- Joins a geared motor to a robot's forearm, carries the forearm, and lets its wires through. Turns ±180°.
- Datum: z = 0 at the elbow axis, running towards the forearm.
- Gearbox shaft: 8 mm with a flat, tip at z = 8.5. The motor's plate ends at z = -5.15.
- Bearings: 15 x 24 x 5 mm at z = 38 to 43; 17 x 26 x 5 mm at z = 70 to 75. The housing between them is bored 21.5 mm and holds their outer rings against thrust.
- Forearm: recess 43.2 mm across and 4 mm deep from z = 81, four M3 threads on radius 16.5.
- Wires: one lead of 2.6 mm and ten of 0.8 mm enter from the side behind the first bearing and leave into the forearm. An oval rubber edge grommet, 9 x 16 mm, lines their way in.
- Loads: 1.3 N m of torque; about 2.3 N m of bending at the front bearing.
- 60 a year.

One turned piece replaces coupling, shaft and flange. The motor's socket and both journals are cut in one chucking, so they run true to each other. Aluminium is enough: in the 16.8 mm waist with its 10 mm bore, bending gives 2300 / 407 = 6 MPa.

The diameters step up from 14.9 to 15, 16.8 and 17 mm, so both bearings pass freely from the motor's end to their seats, where they are a light press. The front one stops at a 19.6 mm collar, and a circlip holds the rear one against the waist.

The wires enter by a 9 x 16 mm window behind the rear bearing, where the forearm's weight does not bend the shaft. Taken as an open tube, the shaft there sees about 22 MPa from 1.3 N m.

Two M4 set screws bear on the gearbox shaft's flat. A flange of 43 x 4 mm fills the forearm's recess. The bore's mouth is chamfered 0.8 mm for the wires; the window's edge is left square, and the grommet covers it.

CAD program (OpenSCAD, mm):

```openscad
// Roll shaft.

$fn = 96;
eps = 0.01;

DIAGONALS = [45, 135, 225, 315];
CLEAR_M3 = 3.4;
// bore, outside, width, inner ring's rim
BEARING_6802 = [15, 24, 5, 17.9];
BEARING_6803 = [17, 26, 5, 19.9];
SHAFT_EDGE = 0.4;
CABLE_EDGE = 0.8;
JOURNAL_FIT = 0.009;
GEARBOX_SHAFT = 8;
ROLL_START = -4.5;
ROLL_SOCKET_END = 10;
ROLL_SETS = [-0.5, 5.5];
ROLL_BORE = 10;
ROLL_WINDOW = [17, 33];
ROLL_FLANGE_D = 43;
ROLL_FLANGE_T = 4;
ROLL_COLLAR_D = 19.6;
ROLL_GROOVE = [14.3, 1.1];  // groove for a DIN 471 circlip, size 15
ROLL_NECK_D = 14.9;  // the bearings pass over neck and waist to their seats
ROLL_WAIST_D = 16.8;
ROLL_SCREWS = [for (a = DIAGONALS) 16.5 * [cos(a), sin(a)]];
FORE_START = 81;

ROLL_END = FORE_START + ROLL_FLANGE_T;
ROLL_REAR = [38, 38 + BEARING_6802[2]];
ROLL_FRONT = [70, 70 + BEARING_6803[2]];
REAR_JOURNAL = (BEARING_6802[0] + JOURNAL_FIT) / 2;
FRONT_JOURNAL = (BEARING_6803[0] + JOURNAL_FIT) / 2;
ROLL_PROFILE = [
    [ROLL_NECK_D / 2 - SHAFT_EDGE, ROLL_START],
    [ROLL_NECK_D / 2, ROLL_START + SHAFT_EDGE],
    [ROLL_NECK_D / 2, ROLL_REAR[0] - 3],
    [REAR_JOURNAL, ROLL_REAR[0] - 2.5],
    [REAR_JOURNAL, ROLL_REAR[1]],
    [ROLL_WAIST_D / 2, ROLL_REAR[1]],
    [ROLL_WAIST_D / 2, ROLL_FRONT[0] - 1],
    [FRONT_JOURNAL, ROLL_FRONT[0] - 0.5],
    [FRONT_JOURNAL, ROLL_FRONT[1]],
    [ROLL_COLLAR_D / 2, ROLL_FRONT[1]],
    [ROLL_COLLAR_D / 2, FORE_START],
    [ROLL_FLANGE_D / 2, FORE_START],
    [ROLL_FLANGE_D / 2, ROLL_END]
];
ROLL_WINDOW_W = 9;

inside = ROLL_BORE / 2;
socket = GEARBOX_SHAFT / 2;
groove = ROLL_REAR[0] - ROLL_GROOVE[1];

// A body of revolution through [radius, z] corners.
module turned(profile) {
    rotate_extrude() polygon(profile);
}

// Extrudes an (x, z) sketch from the axis out to y = depth.
module sideways(depth) {
    translate([0, depth, 0]) rotate([90, 0, 0]) linear_extrude(depth) children();
}

module shaft() {
    difference() {
        turned(concat(ROLL_PROFILE, [
            [inside + CABLE_EDGE, ROLL_END],
            [inside, ROLL_END - CABLE_EDGE],
            [inside, ROLL_WINDOW[0]],
            [0, ROLL_WINDOW[0] - 0.6 * inside],
            [0, ROLL_SOCKET_END + 0.6 * socket],
            [socket, ROLL_SOCKET_END],
            [socket, ROLL_START + SHAFT_EDGE],
            [socket + SHAFT_EDGE, ROLL_START]
        ]));

        turned([
            [ROLL_GROOVE[0] / 2, groove],
            [9, groove],
            [9, ROLL_REAR[0]],
            [ROLL_GROOVE[0] / 2, ROLL_REAR[0]]
        ]);

        for (p = ROLL_SCREWS)
            translate([p[0], p[1], FORE_START - eps])
                cylinder(d = CLEAR_M3, h = ROLL_FLANGE_T + 2 * eps);

        sideways(9) hull()
            for (z = [ROLL_WINDOW[0] + ROLL_WINDOW_W / 2, ROLL_WINDOW[1] - ROLL_WINDOW_W / 2])
                translate([0, z]) circle(d = ROLL_WINDOW_W);

        sideways(9)
            for (z = ROLL_SETS)
                translate([0, z]) circle(d = 4);
    }
}

shaft();
```
